A testing rig's deck has a notch at the front where the sounding rod passes. This member stiffens the deck sheet along one side of the notch.

- It runs fore and aft between a front tube and a cross beam whose facing sides are 178.25 mm apart. The front tube is 31.75 mm high, with its top against the deck sheet.
- Its inner side is flush with the notch's edge.
- A stand leg, 60 mm wide, rests on the deck above. The leg's inner side lies 18.8 mm outside the notch's edge.
- That leg can bring 1.25 kN onto the middle of the member.
- Both ends are welded all round; rain and mud reach it.
- Needed: 200 a year, for both sides of the notch.

The member must reach under the leg, so it has to be wider than 18.8 mm. Square tube of 31.75 mm puts 13 mm of itself beneath the leg, and matches the front tube's height, so that both lie against the sheet.

As a simple beam it sees 1,250 × 178 / 4 = 56 N m. With a 2 mm wall the modulus is about 1,900 mm³ at the vent hole and the stress 29 MPa, so plain S235 is enough.

It is sawn square to 178.25 mm and needs no end preparation. Welding closes both ends, so a 4 mm hole in the underside, 90 mm from the front end, lets hot air out and water drain.

CAD program (build123d, mm):

```python
"""Notch tube.

Its origin lies in the middle of its front end; z points to the rear and y down.
"""

from build123d import *

DECK_TUBE = (31.75, 31.75, 2)
VENT = 4
DECK_Y = (-397, 585)
NOTCH_Y = -187
X = (1, 0, 0)
Y = (0, 1, 0)
Z = (0, 0, 1)
NY = (0, -1, 0)
CUT = Mode.SUBTRACT
RISING = (Align.CENTER, Align.CENTER, Align.MIN)


def aim(at, way=Z, x=None):
    """The place at a point whose z points along way."""
    return Plane(origin=at, x_dir=x or (Y if abs(Vector(way).normalized().X) > 0.999 else Vector(X).project_to_plane(Plane((0, 0, 0), z_dir=way))), z_dir=way).location


def bosses(d, spots, way, length, mode=Mode.ADD):
    with Locations(*[aim(spot, way) for spot in spots]):
        Cylinder(d / 2, length, align=RISING, mode=mode)


def drill(d, spots, way, depth):
    bosses(d, spots, way, depth, CUT)


def box_section(w, h, wall):
    with BuildSketch() as s:
        RectangleRounded(w, h, 2 * wall)
        RectangleRounded(w - 2 * wall, h - 2 * wall, wall, mode=CUT)
    return s.sketch


with BuildPart() as p:
    extrude(box_section(*DECK_TUBE), NOTCH_Y - DECK_Y[0] - DECK_TUBE[0])
    drill(VENT, [(0, DECK_TUBE[1] / 2, 90)], NY, DECK_TUBE[2] + 1)

result = p.part
```
